On the roof of a wafer etcher, the operator swings a hot shutter by hand from outside the chamber. The arm between its hub and its knob is needed.
- Hub: brass, 25.4 mm across, on a 12.7 mm vertical shaft; a radial hole of 9.6 mm runs through one side of it, 20.5 mm above the roof
- Knob: 25 mm ball with an M8 thread 12 mm deep; its centre lies 10 mm beyond its foot
- Two stop pins of 10 mm, 80 mm from the shaft and 114° apart, must end the swing at 100°
- Sensors 14.5 mm high, 42 mm from the shaft, must detect the arm without being touched
- Sprung balls, 62 mm from the shaft, rise to 17.2 mm and catch the arm at both ends; leaving them takes about 1.3 N m, and the hand should feel no more than 15 N
- If the shutter jams, 150 N on the knob must not bend the arm
- One per machine, 12 machines a year

The stop pins set the thickness. Each stands 7° beyond the end of the swing, so the arm must be 2 × 80 × sin 7° − 10 = 9.5 mm across. A round bar of 9.525 mm suits that and the hub's hole. Its underside then passes 1.2 mm over the sensors and presses the sprung balls down 1.5 mm.

I turn it from stainless 304. The knob's foot meets a shoulder 100 mm from the shaft, which puts the ball's centre at 110 mm. Leaving a detent then takes 1.3 / 0.11 = 12 N. The M8 end is 10 mm long, so it does not bottom in the knob, and has a relief at the shoulder.

The other end goes 6 mm into the hub at full section and stops 0.35 mm short of the shaft. The gap of 0.04 mm all round is filled with silver braze. A 150 N push gives 150 × 97 / (π × 9.525³ / 32) = 172 MPa at the hub, under the 205 MPa yield.

The model, in CadQuery:

```python
"""Shutter lever. Along z from the hub's surface, with a thread for the knob."""

import math
import cadquery as cq

PITCH = {3: 0.5, 4: 0.7, 5: 0.8, 6: 1, 8: 1.25, 10: 1.5, 12: 1.75}
EDGE = 0.3
HUB_D = 25.4
LEVER_D = 9.525
LEVER_L = 100
LEVER_THREAD = 8
LEVER_END = 10
LEVER_IN = 6


def turn(profile):
    """Revolves corners (r, z) about z."""
    return cq.Workplane("XZ").polyline(profile).close().revolve(360, (0, 0, 0), (0, 1, 0))


def threaded_end(d, pitch, tip, shoulder, relief):
    """Corners (r, z) of a thread from its chamfered tip to the relief at its shoulder."""
    way, root = math.copysign(1, shoulder - tip), d / 2 - 0.8 * pitch
    return [(root, tip), (d / 2, tip + way * 0.8 * pitch), (d / 2, shoulder - way * relief), (root, shoulder - way * relief), (root, shoulder)]


r, length = LEVER_D / 2, LEVER_L - HUB_D / 2
tip = length + LEVER_END

result = turn([(0, -LEVER_IN), (r - EDGE, -LEVER_IN), (r, EDGE - LEVER_IN), (r, length), *threaded_end(LEVER_THREAD, PITCH[LEVER_THREAD], tip, length, 2)[::-1], (0, tip)])
```
